A servo motor's position sensor and wiring need an IP50 cover that also carries the cable connector. Datum: rear face of the squeezed gasket, z = 0, z rearward, on the shaft axis. The bearing plate lies 0.8 mm ahead.

- The plate has a centring ring 76.88 mm across that reaches z = 2.2, and a 3 mm dowel at (23.7, 40.2) that reaches z = 2.7.
- M4 x 16 cap screws at (±40.2, 23.7) and (±23.7, −40.2) must reach 8.5 mm into the body, whose face is at z = −4.3.
- The gasket is 1 mm thick when free.
- Connector: 28 mm square foot on top at y = 44.5, centred at z = 20, with M3 x 10 screws on a 22.6 mm square through a 4.6 mm foot, over a 20 mm opening. It is turned by hand and needs an earth path to the plate.
- Inside: sensor 36 mm across, to z = 29, with leads looped round it to radius 32.
- The body ahead is 89 mm square.
- 20,000 a year.

The shape is a closed shell with one heavy spot, under the connector. A380 die casting gives both in one shot; only the rim, the pad and the holes are machined.

Walls are 3 mm. The outside narrows from 89 mm to 82 mm wide at the rear, 40.7 mm back, which serves as draft. The top is thicker, about 5.8 mm at the connector's centre, because the M3 screws reach 5.4 mm below the foot.

Each M4 screw sits in a scallop on a lug 3.2 mm thick. With 4.3 mm of gasket and plate ahead, a 16 mm screw reaches 8.5 mm into the body. Under each lug a land stands 0.8 mm through the gasket and meets the plate. The lands set the gasket's squeeze at a fifth, however hard the screws are pulled, and their bare metal makes the earth path.

A 77 mm bore, 3 deep, centres on the plate's ring with 0.12 mm of play, and the dowel hole clocks the cover.

The part in build123d (millimetres):

```python
"""Rear cover."""

import math
from functools import cache
from build123d import *

FLANGE_T, HOUSING_L, BAND_T, GASKET_GAP, COVER_L = 10, 128, 3.5, 0.8, 40.7
PLATE_X = FLANGE_T + HOUSING_L
COVER_X = PLATE_X + BAND_T + GASKET_GAP
SWIVEL_X = 162.3
BODY = 44.5
RIB = 28.3
PORT_A, PORT_B = 23.7, 40.2  # every screw and dowel of the body stands in a rib, at these two distances
COVER_SCREWS = [(PORT_B, PORT_A), (-PORT_B, PORT_A), (-PORT_A, -PORT_B), (PORT_A, -PORT_B)]
REAR_DOWEL = (PORT_A, PORT_B)
DOWEL_SLIP = 3.1
REAR_DOWEL_OUT = 7
DOWEL_ROOM = 1.5
M4_CLEAR = 4.5
LEAD_IN = 0.3
TAP_DRILL = {3: 2.5, 4: 3.3, 5: 4.2}
STOCK = 0.5  # on the machined faces of the die castings
COVER_PILOT_D = 77
COVER_PILOT_H = 3
COVER_FRONT = [(RIB, BODY, 2), (RIB, 30.2, 7), (35.2, 28.4, 1.8), (35.6, 18, 4.5), (BODY, 14.8, 1.5)]
COVER_REAR = [(24.2, 41, 4), (25.2, 27.6, 4), (31.2, 25.6, 3), (32.8, 17, 5), (41, 14, 3)]
COVER_REAR_TOP, COVER_WALL, COVER_EDGE_R, LUG_T = 43.8, 3, 2.5, 3.2
PAD_W, PAD_L, PAD_T, PAD_HOLE = 32.6, 36.2, 5.2, 20
LAND_OUT = PORT_B - 3.2
LAND_FROM = PORT_A - 3.2
COVER_CAST = -GASKET_GAP - STOCK
FOOT_PITCH = 22.6
FOOT_SCREWS = [(x * FOOT_PITCH / 2, y * FOOT_PITCH / 2) for x, y in ((1, 1), (-1, 1), (-1, -1), (1, -1))]
UP = (Align.CENTER, Align.CENTER, Align.MIN)


def mirrored(right):
    """The corners of a right half, followed by those of the left."""
    return right + [(-x, *rest) for x, *rest in reversed(right)]


def outline(corners, plane=Plane.XY):
    """A face through corners (x, y) or (x, y, radius)."""
    area = sum(a[0] * b[1] - a[1] * b[0] for a, b in zip(corners, corners[1:] + corners[:1]))
    with BuildSketch(plane) as sketch:
        Polygon(*[corner[:2] for corner in corners[::1 if area > 0 else -1]], align=None)
        for x, y, *radius in corners:
            if radius and radius[0]:
                fillet(sketch.vertices().sort_by_distance((x, y, 0))[0], radius[0])
    return sketch.sketch


def section(corners):
    """A half section (radius, z), to be revolved about z."""
    return outline(corners, Plane.XZ)


def blind_hole(d, depth, drilled=None):
    """A reamed hole from z = 0 down, or a tapped one with the drill's run under it; it ends in the drill's point."""
    core = TAP_DRILL[d] if drilled else d
    run = [(core / 2, -depth), (core / 2, -drilled)] if drilled else []
    with BuildPart() as hole:
        revolve(section([(0, 0), (d / 2 + LEAD_IN, 0), (d / 2, -LEAD_IN), (d / 2, -depth), *run, (0, -(drilled or depth) - core / 2 * math.tan(math.radians(20)))]), Axis.Z)
    return hole.part


def inset(corners, wall):
    """Corners that run clockwise, moved in by a wall; they keep a radius of 1.2 at least."""
    moved = []
    for before, (x, y, r), after in zip(corners[-1:] + corners, corners, corners[1:] + corners[:1]):
        a, b = Vector(x - before[0], y - before[1]).normalized(), Vector(after[0] - x, after[1] - y).normalized()
        shift = Vector(a.Y + b.Y, -a.X - b.X) * (wall / (1 + a.dot(b)))
        moved.append((x + shift.X, y + shift.Y, r + min(wall, 0.5) if a.cross(b).Z > 0 else max(r - wall, 1.2)))
    return moved


def cover_corners(z):
    """The cover's outside at z: wide lobes on top and low on the sides, a narrow one underneath."""
    f = z / COVER_L
    corner = [tuple(a + (b - a) * f for a, b in zip(front, rear)) for front, rear in zip(COVER_FRONT, COVER_REAR)]
    top = (corner[0][0], BODY + (COVER_REAR_TOP - BODY) * f, corner[0][2])
    return mirrored([top, *corner[1:], *[(b, -a, r) for a, b, r in corner]])


def room_corners(z):
    """The cover's inside: an even wall, but for the top, which carries the connector's screws and the dowel."""
    corners = inset(cover_corners(z), COVER_WALL)
    across, ceiling = corners[0][0], BODY - PAD_T - z / 35
    return mirrored([(across - 5, ceiling, 3), (across, ceiling - 4, 3), *corners[1:len(corners) // 2]])


def at_screw(screw, corners):
    """Corners of the upper right lug, moved to this screw's."""
    side = math.copysign(1, screw[0])
    return [(side * a, b, r) if screw[1] > 0 else (side * b, -a, r) for a, b, r in corners]


def lug_corners(screw, z):
    """A screw's lug fills its scallop, just inside the cover's taper."""
    out, edge = cover_corners(z)[4][0] - 0.04, RIB - 0.04 * (z - COVER_CAST)
    return at_screw(screw, [(out, edge, 1.2), (out, 13, 0), (34, 13, 0), (32, edge, 0)])


@cache
def cover_casting():
    """The rear cover as it leaves the die: an even shell with four lugs and a pad for the connector."""
    floor = COVER_L - COVER_WALL
    with BuildPart() as room:
        loft([outline(room_corners(z), Plane.XY.offset(z)) for z in (COVER_CAST, floor)], ruled=True)
        fillet(room.faces().sort_by(Axis.Z)[-1].edges(), 1)
    with BuildPart() as casting:
        loft([outline(cover_corners(z), Plane.XY.offset(z)) for z in (COVER_CAST, COVER_L)], ruled=True)
        fillet(casting.faces().sort_by(Axis.Z)[-1].edges(), COVER_EDGE_R)
        for screw in COVER_SCREWS:
            loft([outline(lug_corners(screw, z), Plane.XY.offset(z)) for z in (COVER_CAST, LUG_T)], ruled=True)
        loft([outline(mirrored([(PAD_W / 2 - narrower, BODY + STOCK + rise), (PAD_W / 2 - narrower, BODY - 2)]), Plane.XY.offset(z))
              for z, narrower, rise in ((COVER_CAST, 0, 0.3), (PAD_L, 0.6, -0.25))], ruled=True)
        add(room.part, mode=Mode.SUBTRACT)
    return casting.part


COVER_DOWEL_DEPTH = REAR_DOWEL_OUT - BAND_T - GASKET_GAP + DOWEL_ROOM
PAD_PLANE = Plane(origin=(0, BODY, SWIVEL_X - COVER_X), x_dir=(0, 0, 1), z_dir=(0, 1, 0))

with BuildPart() as cover:
    add(cover_casting())
    split(bisect_by=Plane.XY.offset(-GASKET_GAP), keep=Keep.TOP)
    with BuildSketch():  # the gasket's face, between the lands
        Rectangle(100, 100)
        for screw in COVER_SCREWS:
            add(outline(at_screw(screw, [(LAND_OUT, LAND_FROM, 0), (48, LAND_FROM, 0), (48, 32, 0), (LAND_OUT, 32, 0)])), mode=Mode.SUBTRACT)
    extrude(amount=COVER_CAST, mode=Mode.SUBTRACT)
    split(bisect_by=PAD_PLANE, keep=Keep.BOTTOM)
    Cylinder(COVER_PILOT_D / 2, COVER_PILOT_H, align=UP, mode=Mode.SUBTRACT)
    with Locations(*COVER_SCREWS):
        Hole(M4_CLEAR / 2, LUG_T + 0.5)
    with Locations(REAR_DOWEL):
        add(blind_hole(DOWEL_SLIP, COVER_DOWEL_DEPTH), rotation=(180, 0, 0), mode=Mode.SUBTRACT)
    with Locations(PAD_PLANE):
        CounterSinkHole(PAD_HOLE / 2, PAD_HOLE / 2 + 0.4, 10, 90)
        with Locations(*FOOT_SCREWS):
            CounterSinkHole(3 / 2, 3 / 2 + LEAD_IN, 10, 90)

result = cover.part
```
